Design the swinging length of a spraying drone's folding arm, which carries a motor, its controller and their lines; 20,000 a year. With x from the inboard end, a hinge sleeve holds it in a 50.1 mm bore from 0 to 84 (M5 bolt at 76), and a motor bracket clamps it at 50 mm from 526 to 620 (M5 at 540 and 606, M4 at 561 and 585). The controller's M5 bolts cross at 333 and 445; all these bolts are level, and those of hinge and motor bracket's M5 set the motor upright. A cable plug with a 24.6 mm rubber neck is pressed in from above at 357, a 4.2 mm tapping screw from above at 491, a push-in buffer for a 5 mm hole from below at 319, and on half the arms a 13 mm hose leaves downward at 599. The rotor lifts with 560 N at 573, outdoors, in pesticide.

The worst whole section is the sleeve's mouth: 560 N × 0.489 m = 274 N m. On a 50 mm tube with a 1.5 mm wall this gives 102 MPa, a fifth of the yield of 7075-T6.

It is sawn to 619 mm, which ends it 1 mm inside the bracket, and all its features are drilled holes. The three M5 holes that align the motor are close, at 5.1 mm. The controller's are 5.5 and the M4 holes 4.5, since those bolts only clamp. All cross bolts lie level, near the neutral axis.

The plug's 24 mm hole cuts the top of the tube, where bending does count, but there the moment has fallen to 560 × 0.216 = 121 N m. That is 45 MPa in a whole tube, which so wide a hole raises about fourfold at its edge, to some 180 MPa. The buffer's 5 mm hole cuts the underside at 560 × 0.254 = 142 N m: 53 MPa, and three times that, 159 MPa, at its edge. These edges are stressed more than the sleeve's mouth, but at little over a third of the yield they hold. The hose's way out is also 24 mm, so that the hose can bend through it; it lies beyond the motor's axis, past the main bending. The tapping screw gets a 3.3 mm pilot. The tube is anodised.

CAD program (build123d, mm):

```python
"""Outer tube."""

from build123d import *

TUBE_D, TUBE_WALL = 50, 1.5
HINGE_AT, ESC_AT, CLIP_AT, MOTOR_AT = 295, 702, 800, 882
BUFFER_AT = 628
BUFFER_STEM = 5
SLEEVE_FLOOR = 14
SLEEVE_BOLT = 90
BOLT_FACE = 31
ESC_BOLTS = (-60, 52)
ESC_WAY_X, ESC_WAY_D = -36, 24  # cable way in the tube
BRACKET_L = 94
BRACKET_BOLTS, TAB_BOLTS = (-33, 33), (-12, 12)
HOSE_WAY_X = 26
CLEAR = {2: 2.4, 3: 3.4, 4: 4.5, 5: 5.5, 6: 6.6, 8: 8.5}
FITTED = {5: 5.1, 6: 6.1}  # close holes: their bolts set each motor's axis upright
PLANES = {"x": (Plane.YZ, 1), "y": (Plane.XZ, -1), "z": (Plane.XY, 1)}
Y = Vector(0, 1, 0)
Z = Vector(0, 0, 1)


def disc(d, at=((0, 0),)):
    with BuildSketch() as s:
        with Locations(*at):
            Circle(d / 2)
    return s.sketch


def outline(*corners):
    """A closed outline; a corner's third number is its radius."""
    points = [c[:2] for c in corners]
    if sum(a[0] * b[1] - a[1] * b[0] for a, b in zip(points, points[1:] + points[:1])) < 0:
        points.reverse()
    with BuildSketch() as s:
        Polygon(*points, align=None)
        for u, v, r in (c for c in corners if len(c) == 3):
            fillet(s.vertices().sort_by_distance((u, v, 0))[0], r)
    return s.sketch


def pad(sketch, start, end, along="z", draft=0, mode=Mode.ADD):
    """Extrudes a sketch from start to end; with draft it narrows on the way."""
    plane, sign = PLANES[along]
    way = plane.z_dir * sign * (1 if end > start else -1)
    faces = [f if f.normal_at().dot(way) > 0 else -f for f in (plane.offset(sign * start) * sketch).faces()]
    return extrude(faces, abs(end - start), taper=draft, mode=mode)


def pocket(sketch, start, end, along="z", draft=0):
    return pad(sketch, start, end, along, draft, Mode.SUBTRACT)


def turn(*corners, about=Axis.Z, mode=Mode.ADD):
    """Revolves a profile of (radius, distance along the axis)."""
    across = Plane(about.position, z_dir=about.direction).x_dir
    plane = Plane(about.position, x_dir=across, z_dir=across.cross(about.direction))
    return revolve(plane * outline(*corners), about, mode=mode)


def plain(at, along, d, depth):
    return {"at": tuple(at), "along": tuple(along), "d": d, "depth": depth}


def drill(holes):
    """Drilled, reamed and tapped holes; depth is that of the drill's point."""
    for h in holes:
        r, depth = h.get("ream", h["d"]) / 2, h["depth"]
        mouth = [(h["tap"] / 2, -0.5), (h["tap"] / 2, h["tap_depth"]), (r, h["tap_depth"])] if "tap" in h else [(r, -0.5)]
        turn((0, -0.5), *mouth, (r, depth - 0.6 * r), (0, depth), about=Axis(h["at"], h["along"]), mode=Mode.SUBTRACT)


def cross_hole(x, size=5, half=BOLT_FACE):
    return plain((x, half, 0), -Y, CLEAR[size], 2 * half + 3)


def fitted_hole(x, half=BOLT_FACE):
    return cross_hole(x, 5, half) | {"d": FITTED[5]}


OUTER_TUBE_AT = HINGE_AT + SLEEVE_FLOOR
OUTER_TUBE_L = MOTOR_AT + BRACKET_L / 2 - 1 - OUTER_TUBE_AT
OUTER_TUBE_HOLES = [
    *(fitted_hole(u - OUTER_TUBE_AT, TUBE_D / 2) for u in (HINGE_AT + SLEEVE_BOLT, *(MOTOR_AT + x for x in BRACKET_BOLTS))),
    *(cross_hole(ESC_AT + x - OUTER_TUBE_AT, 5, TUBE_D / 2) for x in ESC_BOLTS),
    plain((BUFFER_AT - OUTER_TUBE_AT, 0, -TUBE_D / 2), Z, BUFFER_STEM, 6),
    *(cross_hole(MOTOR_AT + x - OUTER_TUBE_AT, 4, TUBE_D / 2) for x in TAB_BOLTS),
    plain((ESC_AT + ESC_WAY_X - OUTER_TUBE_AT, 0, TUBE_D / 2), -Z, ESC_WAY_D, 16),
    plain((MOTOR_AT + HOSE_WAY_X - OUTER_TUBE_AT, 0, -TUBE_D / 2), Z, ESC_WAY_D, 16),
    plain((CLIP_AT - OUTER_TUBE_AT, 0, TUBE_D / 2), -Z, 3.3, 6)]

with BuildPart() as p:
    pad(disc(TUBE_D), 0, OUTER_TUBE_L, "x")
    pocket(disc(TUBE_D - 2 * TUBE_WALL), 0, OUTER_TUBE_L, "x")
    drill(OUTER_TUBE_HOLES)

result = p.part
```
